- Forms the front eye of a suspension arm on a delivery robot; a steering head swings in it through 17 degrees.
- Datum: the collar face of the head's 20 mm pin. From there to the pin's next shoulder, where a damper eye begins, is 55.4 mm.
- Two flanged plain bushes run on the pin: 23 mm outside, 15 long, with flanges 1.5 thick and 30 across.
- The arm is a steel box tube, 30 mm wide along the pin and 20 high. Its middle lies 33 mm from the datum and 4 mm below the pin's axis.
- Worst load: 1.9 kN fore and aft, with 42 N m about the vertical and 76 N m about the fore-and-aft axis.
- Outdoors; 100 a year.

The length follows from the pin: 55.4 less two flanges and 0.2 mm of play at each end leaves 52. I use all of it, because the moments are carried by the distance between the bushes, here 35.3 mm between the middles of the lengths that the bore backs, 13.3 mm of each bush behind its chamfer. The worse bush then sees 3.0 kN on 20 x 13.3 mm, about 11 MPa, which is easy for a lined bronze bush.

The outside is 30 mm, so the end faces back the bush flanges almost to their edge, and a 3.5 mm wall remains round the 23 mm bore for the weld to the arm. S355 bar welds well and turns in one go. Welding on one side pulls a thin ring out of round, so the bore is left small and fine bored to size afterwards. Both ends of the bore have a chamfer of 1.7 mm x 45 degrees, cut after the fine boring. A chamfer of 0.5 mm would lead the bushes in, but it is too small for their flanges: the root of a bush's flange is rounded by about 1 mm, so the flange could stop up to 0.5 mm off the end face, and the play is only 0.2 mm at each end. With 0.5 mm taken off the outer edge too, a flat face 1.3 mm wide is left behind each flange.

The model, in CadQuery:

```python
"""Head sleeve, its axis on z. Both ends are alike; z = 0 is the end face next to the damper eye, 53.7 mm from the datum, the pin's collar face."""

import cadquery as cq

BUSH_WALL = 1.5
BUSH_CHAMFER = 1.7  # in the bore's ends; it clears the rounded root of a bush's flange
STUB_PIN_D = 20
HEAD_SLEEVE = (30, STUB_PIN_D, 52)


def make_sleeve(size):
    d, pin, length = size
    bore = pin / 2 + BUSH_WALL
    return (
        cq.Workplane("XY")
        .circle(d / 2)
        .circle(bore)
        .extrude(length)
        .faces("<Z or >Z")
        .edges(cq.selectors.RadiusNthSelector(0))
        .chamfer(BUSH_CHAMFER)
        .faces("<Z or >Z")
        .edges(cq.selectors.RadiusNthSelector(-1))
        .chamfer(0.5)
    )


result = make_sleeve(HEAD_SLEEVE)
```
